We need the piece that joins the walls of a soft air chamber to the round waist ring above it, airtight. Take the vertical waist axis as datum.

The eight wall panels end in flat lips, 22 wide, turned inward. Their outer folds lie at these distances from the axis: front 347, rear 338, the other six 333. Bearings from the right-hand side are -90 (front), -40, 0, 30, 90 (rear), and the mirror images of the middle three.

A metal clamp ring of radii 286 to 310 presses your piece from below against foam, 3 thick, under the waist ring. It has 16 M6 screws on a 596 circle, the first at 11.25 degrees, each in a spacer head of 12 diameter and 4 high. A 6 mm cord, welded on just inside the clamp at radius 282.5, stops the edge from slipping out.

Inside pressure reaches 6 kPa, and the walls pull outward with about 2.4 N per mm of edge. The piece folds and flexes a little in use. 30 a year.

The pull runs outward in the plane of the joint, so a flat piece that laps the lips keeps the welds in shear. A peeling seam would open from its edge.

I cut it flat by knife from two-ply PVC-coated polyester, 2 mm thick. It welds to the walls by high frequency, and at 30 a year a cutting die isn't worth having.

The outline is an eight-sided figure that follows the panels, 4 mm outside their folds, so the whole 22 mm lip is covered. The round opening is 558 across. That puts its edge at radius 279, just inside the cord, which then has cloth over its full width.

Sixteen holes of 14 clear the 12 mm spacer heads. The clamp therefore seats on the heads and not on the cloth, and the 2 mm of cloth squeezes the foam from 3 to 2.

The cord behind the clamp takes the pull instead of the holes: it meets the clamp after 0.5 mm, and the holes would meet the heads only after 1. Holes of 12.5 would clear the heads too, but they would meet them after 0.25 mm and take the pull first. At 14 there is still 5 mm of cloth under the clamp on either side.

CAD program (FreeCAD, mm):

```python
"""Chamber top. It laps the panels' upper lips, in shear; about the waist's axis."""

import math
import FreeCAD as App
import Part
from FreeCAD import Vector

RIVET_HEAD_D = 12
HEM_HOLE = RIVET_HEAD_D + 2  # the cord meets the clamp before the holes meet the heads
TWO_PLY = 2
KEDER_D = 6
CLAMP_R = (286, 310)
CLAMP_PCD = 596
CLAMP_SCREWS = 16
PANELS = {"front": -90, "front corner": -40, "side": 0, "rear corner": 30, "door": 90}
GORE_TOP = 850
FRONT_KNEE = 235
REAR_KNEE = 175
SHOULDER = 260
GORES = {  # (height, reach from the waist's axis) of each panel's bends and head; its lip folds 2 * TUCK_W inside the head
    "front": ((FRONT_KNEE, 752), (SHOULDER, 640), (GORE_TOP, 363)),
    "front corner": ((FRONT_KNEE, 740), (SHOULDER, 665), (GORE_TOP, 349)),
    "side": ((REAR_KNEE, 392), (GORE_TOP, 349)),
    "rear corner": ((REAR_KNEE, 698), (GORE_TOP, 349)),
    "door": ((REAR_KNEE, 777), (GORE_TOP, 354)),
}
GORE_HEADS = [line[-1][1] for line in GORES.values()]
TUCK_W = 8


def sin(angle):
    return math.sin(math.radians(angle))


def cos(angle):
    return math.cos(math.radians(angle))


def ring_of(diameter, count, start=0.0):
    return [(diameter / 2 * cos(start + 360 * k / count), diameter / 2 * sin(start + 360 * k / count)) for k in range(count)]


def pierce(plate, d, points):
    return plate.cut([Part.makeCylinder(d / 2, TWO_PLY + 2, Vector(x, y, -1)) for x, y in points])


def clamp_holes():
    return ring_of(CLAMP_PCD, CLAMP_SCREWS, 180 / CLAMP_SCREWS)


def seam(name, reaches):
    """How far across the panel it meets the next one."""
    bearings, k = list(PANELS.values()), list(PANELS).index(name)
    turn = bearings[k + 1] - bearings[k]
    return (reaches[k + 1] - reaches[k] * cos(turn)) / sin(turn)


def drawn_in(reaches, inset):
    return [reach - inset for reach in reaches]


def chamber_plan(reaches):
    """The corners of the gores, about the waist's axis."""
    near = [
        App.Rotation(Vector(0, 0, 1), bearing).multVec(Vector(reach, seam(name, reaches), 0))
        for (name, bearing), reach in list(zip(PANELS.items(), reaches))[:-1]
    ]
    return near + [Vector(-p.x, p.y, 0) for p in near[::-1]]


corners = chamber_plan(drawn_in(GORE_HEADS, 1.5 * TUCK_W))
top = Part.Face(Part.makePolygon(corners + corners[:1])).extrude(Vector(0, 0, TWO_PLY))
top = pierce(top, 2 * (CLAMP_R[0] - KEDER_D - 1), [(0, 0)])
top = pierce(top, HEM_HOLE, clamp_holes())

result = top
Part.show(result)
```
